- Upper deck of a six-arm cargo drone's hub; 500 a year. Datum: hub centre, x aft.
- Arms at 30° and every 60°. Clamp blocks, 27 × 7 mm, bear on its underside at radii 52 and 88, with M2.5 screws ±10 across and 2 mm pegs, 1 high, ±2.8 across.
- At full thrust each arm pushes 145 N up at the outer block and 124 N down at the inner.
- Walls 2 thick at radius 85.3, facing 0° and every 60°, with 11 mm tabs ±18 along.
- Cover: ring of 122 bore, four M2.5 at radius 67, from 45°.
- Controller mount: four M2.5 at radius 52, at ±60° and ±120°.
- Mast foot: two M2.5 at x 81, y ±11.
- Below, an 82 mm circuit board, and radio plugs out to x −55 and y ±10, must stay reachable. The underside can't be reached once closed.
- Two 5 mm battery leads need tying at x 50.

The plate must hold six arms and still open in the middle. I rout it from 2 mm phenolic laminate: light, insulating above a live board, and free of tooling.

The hexagon is 178 mm across its sides. Its corners are cut to 190 mm, just beyond the outer clamp blocks. An 88 mm hatch lets the 82 mm board out, and a lobe 22 mm wide reaches x −60 for the radio plugs. The round part ends 4.5 mm short of the inner blocks and the lobe passes just clear of them, so they bear fully.

Screws for cover and controller mount can't be held from below, so their eight holes are 4.2 mm, for press nuts. Clamp and mast screws pass through 2.7 mm holes. Six 3.4 mm holes at radius 81, at 0° and every 60°, are spare: nothing on this craft is fixed in them. The pegs sit in blind holes 1.2 mm deep, which leave 0.8 mm of plate. Wall slots are 2.2 mm wide for 2 mm tabs. Two short slots leave a 10 mm bridge, the width of both battery leads, for a cable tie.

CAD program (build123d, mm):

```python
"""Top plate. Its inner face, with the pegs' holes, is up."""

import math
from build123d import *

SHEET = 2
M25_CLEAR = 2.7
M3_CLEAR = 3.4
NUT_HOLE = 4.2
TAB = 11
TAB_PLAY = 0.2
ROTORS = [(150, 1, 86), (210, -1, 60), (270, 1, 132), (330, -1, 70), (30, 1, 97), (90, -1, 125)]
CLAMP_PITCH = 20
PEG_D = 2
PEG_PITCH = 5.6
PEG_HOLE = 1.2
HUB_CLAMPS = (52, 88)
HUB_SIDE, HUB_CORNER, HUB_ROUND = 89, 95, 8
WALL_R = 85.3
WALL_TABS = (-18, 18)
RIM_HOLE_R = 81
HATCH_R, HATCH_LOBE = 44, (60, 22)  # under the cover: board, radio and their plugs come out this way
LEAD_TIE_X = 50
LEAD_BUNDLE = 10
DOME_SCREW_R = 67
TIE_WIDE = 2.5
FOOT_PITCH = 22
MOUNT_R = 52
MOUNT_ANGLES = (60, 120, 240, 300)


def polar(radius, angle, across=0):
    a = math.radians(angle)
    return radius * math.cos(a) - across * math.sin(a), radius * math.sin(a) + across * math.cos(a)


def pair(pitch):
    return (-pitch / 2, pitch / 2)


ARM_ANGLES = [angle for angle, _, _ in ROTORS]
HUB_SCREWS = [(a, r, t) for a in ARM_ANGLES for r in HUB_CLAMPS for t in pair(CLAMP_PITCH)]
HUB_PEGS = [polar(r, a, t) for a in ARM_ANGLES for r in HUB_CLAMPS for t in pair(PEG_PITCH)]
DOME_SCREWS = [polar(DOME_SCREW_R, 45 + 90 * k) for k in range(4)]
MOUNT_SCREWS = [polar(MOUNT_R, a) for a in MOUNT_ANGLES]
MAST_SCREWS = [(RIM_HOLE_R, y) for y in pair(FOOT_PITCH)]
SLOT_SIZE = (TAB + SHEET + 2 * TAB_PLAY, SHEET + TAB_PLAY)


def hub_outline():
    """The plate's outline, with the clamp screws' holes and the walls' slots."""
    with BuildSketch() as outline:
        RegularPolygon(HUB_SIDE, 6, major_radius=False, rotation=30)
        RegularPolygon(HUB_CORNER, 6, major_radius=False, mode=Mode.INTERSECT)
        fillet(outline.vertices(), HUB_ROUND)
        with Locations(*[polar(r, a, t) for a, r, t in HUB_SCREWS]):
            Circle(M25_CLEAR / 2, mode=Mode.SUBTRACT)
        with PolarLocations(WALL_R, 6), Locations(*[(0, y) for y in WALL_TABS]):
            SlotOverall(*SLOT_SIZE, rotation=90, mode=Mode.SUBTRACT)
    return outline.sketch


outline = hub_outline()
with BuildSketch() as hatch:
    Circle(HATCH_R)
    Rectangle(*HATCH_LOBE, align=(Align.MAX, Align.CENTER))
    fillet([v for v in hatch.vertices() if v.X < 0], 4)
with BuildPart() as plate:
    with BuildSketch():
        add(outline)
        with PolarLocations(RIM_HOLE_R, 6):
            Circle(M3_CLEAR / 2, mode=Mode.SUBTRACT)
        with Locations(*DOME_SCREWS, *MOUNT_SCREWS):
            Circle(NUT_HOLE / 2, mode=Mode.SUBTRACT)
        with Locations(*MAST_SCREWS):
            Circle(M25_CLEAR / 2, mode=Mode.SUBTRACT)
        add(hatch.sketch, mode=Mode.SUBTRACT)
        with Locations(*[(LEAD_TIE_X, y) for y in pair(LEAD_BUNDLE + SLOT_SIZE[1])]):
            SlotCenterToCenter(TIE_WIDE, SLOT_SIZE[1], mode=Mode.SUBTRACT)
    extrude(amount=SHEET)
    with Locations(Plane.XY.offset(SHEET)), Locations(*HUB_PEGS):
        Hole(PEG_D / 2, PEG_HOLE)

result = plate.part
```
